In a laser head, 200 a year, this housing holds the 45° mirror that turns a 20 mm beam from downward to forward, while a camera looks through the mirror from behind. In mm from the mirror's centre, x right, y back, z up: a carrier plate at y −38 has M4 threads at ±23, ±23 and 4 mm dowels at ±12, −23; a collimator sits at z 30 with a 30 mm spigot and four M3 screws on a 44 circle, at 45° to x and y; the mirror's holder, a 36 mm cylinder 54 long, enters from x 35 with M3 screws at y ±22; a camera plate at y 38 has M3 screws at ±29, ±14. Two upright bars, 22 wide and 8 thick, stand from z 17 with inner faces at y ±26.5 and M4 screws at ±5.5, 23.5. The mirror must be cleanable from the left, behind a cover with M3 screws at y ±18, z ±21.

All these parts must agree about one point, so the housing is a single milled block of 6061, 70 x 76 x 60 mm, with every seat cut from the same datum. That also closes the beam path against dust.

The beam bores are 22 mm, 1 mm clear all round. One runs right through from front to back, for the beam and the camera's view; one comes down from the collimator. The holder's 36 mm seat is 55 mm deep, and a 22 mm port from the left opens into it for cleaning.

The four carrier screws pass through the block from behind, just outside that seat. Counterbores 46 mm deep leave 30 mm under the heads, so M4 x 40 screws reach 10 mm into the plate. The dowels enter a hole and a slot.

The pockets for the bars start 4 mm below the bars' ends, so the 3.5 mm cutter radius stays clear of their square corners.

The model, in build123d:

```python
"""Fold block."""

import math
from collections import namedtuple
from build123d import *

PITCH = {2: 0.4, 3: 0.5, 4: 0.7, 5: 0.8, 6: 1, 8: 1.25}  # ISO 261 coarse
CLEARANCE = {2: 2.4, 3: 3.4, 4: 4.5, 5: 5.5, 6: 6.6, 8: 9}  # ISO 273 medium
COUNTERBORE = {2: 4.3, 3: 6, 4: 8, 5: 9.5, 6: 11, 8: 15}
LEAD_IN = 0.5
SLOT_PLAY, SLOT_SPARE, SLOT_DEEPER = 0.02, 1, 0.5  # a dowel's room in its slot: across, each way along, and under its end
FACES = {"+X": (1, 0, 0), "-X": (-1, 0, 0), "+Y": (0, 1, 0), "-Y": (0, -1, 0), "+Z": (0, 0, 1), "-Z": (0, 0, -1)}
Holes = namedtuple("Holes", "kind d face level places depth through pitch head_d head_depth", defaults=(True, 0, 0, 0))


def plain(d, face, level, places, depth, through=True):
    return Holes("plain", d, face, level, places, depth, through)


def counterbored(m, face, level, places, depth, sink=None):
    return Holes("counterbored", CLEARANCE[m], face, level, places, depth, True, 0, COUNTERBORE[m], sink or m + 0.5)


def tapped(m, face, level, places, depth, through=False, pitch=None):
    return Holes("tapped", m, face, level, places, depth, through, pitch or PITCH[m])


def located(d, face, level, places, depth, through=False):
    """Goes over two dowels: a reamed hole sets the place, and a slot that points at it sets the angle, so their distance is free."""
    return Holes("located", d, face, level, places, depth, through)


def hole_and_slot(pair):
    """The reamed hole of such a pair, and the outline of its slot."""
    (first, second), r = [complex(*p) for p in pair.places], (pair.d + SLOT_PLAY) / 2
    along = (second - first) / abs(second - first)
    corners = [second + along * complex(a, b) for a, b, _ in oblong(*both(r + SLOT_SPARE), *both(r))]
    return pair._replace(kind="reamed", places=pair.places[:1]), [(c.real, c.imag, r) for c in corners]


def bored(d, face, level, places, depth, through=False):
    """A seat with a flat floor and a lead-in."""
    return Holes("bored", d, face, level, places, depth, through, 0, d + 2 * LEAD_IN)


def grid(firsts, seconds):
    return [(a, b) for a in firsts for b in seconds]


def both(half, middle=0):
    return (middle - half, middle + half)


def bolt_circle(d, angles, a=0, b=0):
    return [(a + d / 2 * math.cos(math.radians(t)), b + d / 2 * math.sin(math.radians(t))) for t in angles]


def oblong(a0, a1, b0, b1, r=0):
    return [(a0, b0, r), (a1, b0, r), (a1, b1, r), (a0, b1, r)]


DIAGONALS = (45, 135, 225, 315)
FOLD_BOLTS = grid(both(23), both(23))
FOLD_DOWELS = grid(both(12), [-23])
BEAM_BORE = 22
SHROUD_D = 72
SHROUD_T = 1.5
SHROUD_BOLT_X = 5.5
FOLD_BLOCK = (*both(35), *both(38), *both(30))
SPINE_W = 22
SPINE_T = 8
SPINE_Z0 = 17
SPINE_BOLT_Z = 23.5
SPINE_Y = SHROUD_D / 2 - SHROUD_T - SPINE_T
SPINE_SEATS = [(*both(SPINE_W / 2 + 0.1), y0, y1, SPINE_Z0 - 4, FOLD_BLOCK[5] + 6) for y0, y1 in ((SPINE_Y, FOLD_BLOCK[3]), (FOLD_BLOCK[2], -SPINE_Y))]
SEAT_D = 36
SEAT_L = 54
SEAT_PCD = 44
SPINE_SEAT_R = 3.5
FOLD_COVER_BOLTS = grid(both(18), both(21))
BARREL_SPIGOT = 30
BARREL_PCD = 44
SPINE_FEET = grid(both(SHROUD_BOLT_X), [SPINE_BOLT_Z])
PORT_BOLTS = grid(both(29), both(14))
FOLD_HOLES = {
    "seat": bored(SEAT_D, "+X", FOLD_BLOCK[1], [(0, 0)], SEAT_L + 1),
    "seat bolts": tapped(3, "+X", FOLD_BLOCK[1], bolt_circle(SEAT_PCD, (0, 180)), 7),
    "cleaning port": plain(BEAM_BORE, "-X", FOLD_BLOCK[0], [(0, 0)], 2 * FOLD_BLOCK[1] - SEAT_L),  # under the cover
    "cover": tapped(3, "-X", FOLD_BLOCK[0], FOLD_COVER_BOLTS, 5),
    "beam in": plain(BEAM_BORE, "+Z", FOLD_BLOCK[5], [(0, 0)], FOLD_BLOCK[5] - 10),
    "barrel": bored(BARREL_SPIGOT, "+Z", FOLD_BLOCK[5], [(0, 0)], 3),
    "barrel bolts": tapped(3, "+Z", FOLD_BLOCK[5], bolt_circle(BARREL_PCD, DIAGONALS), 7),
    "beam out": plain(BEAM_BORE, "+Y", FOLD_BLOCK[3], [(0, 0)], 2 * FOLD_BLOCK[3]),
    "cross plate": counterbored(4, "+Y", FOLD_BLOCK[3], FOLD_BOLTS, 2 * FOLD_BLOCK[3], 46),
    "port plate": tapped(3, "+Y", FOLD_BLOCK[3], PORT_BOLTS, 7),
    "back spine": tapped(4, "+Y", SPINE_Y, SPINE_FEET, 8),
    "front spine": tapped(4, "-Y", -SPINE_Y, SPINE_FEET, 8),
    "dowels": located(4, "-Y", FOLD_BLOCK[2], FOLD_DOWELS, 6),
}


def segments(points):
    """A closed outline of corners (x, y) or (x, y, radius), as lines (start, end) and arcs (start, end, centre, turn)."""
    corners = []
    for k, p in enumerate(points):
        here, before, after = (complex(*q[:2]) for q in (p, points[k - 1], points[(k + 1) % len(points)]))
        if len(p) < 3 or not p[2]:
            corners.append((here, here))
            continue
        come, go = (here - before) / abs(here - before), (after - here) / abs(after - here)
        angle = math.atan2((go / come).imag, (go / come).real)
        back, turn = p[2] * math.tan(abs(angle) / 2), math.copysign(1, angle)
        corners.append((here - come * back, here + go * back, here - come * back + come * 1j * turn * p[2], turn))
    path = []
    for corner, following in zip(corners, corners[1:] + corners[:1]):
        if len(corner) > 2:
            path.append(corner)
        if abs(following[0] - corner[1]) > 1e-6:
            path.append((corner[1], following[0]))
    return path


def outline(points):
    """The sketch of such an outline."""
    with BuildSketch() as sketch:
        with BuildLine():
            for start, end, *arc in segments(points):
                ends = (start.real, start.imag), (end.real, end.imag)
                if arc:
                    RadiusArc(*ends, -arc[1] * abs(start - arc[0]))
                else:
                    Line(*ends)
        make_face()
    return sketch.sketch


def slab(points, low, high, plane=Plane.XY, mode=Mode.ADD):
    extrude(plane.offset(low) * outline(points), amount=high - low, dir=plane.z_dir, mode=mode)


def block(x0, x1, y0, y1, z0, z1, mode=Mode.ADD):
    with Locations((x0, y0, z0)):
        Box(x1 - x0, y1 - y0, z1 - z0, align=Align.MIN, mode=mode)


def pocket(room, along, r):
    """A milled pocket, with round corners about the cutter's axis."""
    x0, x1, y0, y1, z0, z1 = room
    corners, low, high, plane = {"X": ((y0, y1, z0, z1), x0, x1, Plane.YZ), "Y": ((z0, z1, x0, x1), y0, y1, Plane.ZX), "Z": ((x0, x1, y0, y1), z0, z1, Plane.XY)}[along]
    slab(oblong(*corners, r), low, high, plane, Mode.SUBTRACT)


def mouths(holes):
    """Where the holes enter the piece."""
    return [{"X": (holes.level, a, b), "Y": (a, holes.level, b), "Z": (a, b, holes.level)}[holes.face[1]] for a, b in holes.places]


def seats(holes, *frames, sink=None):
    """Where the heads of the screws in these holes bear, for each placed copy of the piece."""
    down = holes.head_depth if sink is None else sink
    return [frame * Plane(p, z_dir=FACES[holes.face]).location * Pos(0, 0, -down) for frame in frames or [Pos()] for p in mouths(holes)]


def pilot(holes):
    """Diameter and depth that are drilled before a tap or a reamer."""
    if holes.kind == "tapped":
        return round(holes.d - holes.pitch + 0.001, 1), holes.depth + (0 if holes.through else 2 * holes.pitch)
    return round(holes.d - 0.2, 1), holes.depth + (0 if holes.through else 0.7)


def drill(*patterns):
    """Cuts hole patterns; threads are plain, at their major diameter."""
    for holes in patterns:
        if holes.kind == "located":
            holes, slot = hole_and_slot(holes)
            plane = {"X": Plane.YZ.offset(holes.level), "Y": Plane.XZ.offset(-holes.level), "Z": Plane.XY.offset(holes.level)}[holes.face[1]]
            extrude(plane * outline(slot), amount=holes.depth + SLOT_DEEPER, dir=-Vector(FACES[holes.face]), mode=Mode.SUBTRACT)
        r, head = holes.d / 2, holes.head_d / 2
        if holes.head_depth:
            side = [(head, 0), (head, -holes.head_depth), (r, -holes.head_depth)]
        else:
            side = [(head, 0), (r, r - head)] if head else [(r, 0)]
        side.append((r, -holes.depth))
        if holes.kind in ("tapped", "reamed") and not holes.through:
            d, depth = pilot(holes)
            side += [(d / 2, -holes.depth), (d / 2, -depth)]
        cutter = Solid.revolve((Plane.XZ * outline([(0, 0), *side, (0, side[-1][1])])).face(), 360, Axis.Z)
        add([place * cutter for place in seats(holes, sink=0)], mode=Mode.SUBTRACT)


with BuildPart() as cube:
    block(*FOLD_BLOCK)
    for seat in SPINE_SEATS:
        pocket(seat, "Y", SPINE_SEAT_R)
    drill(*FOLD_HOLES.values())

result = cube.part
```
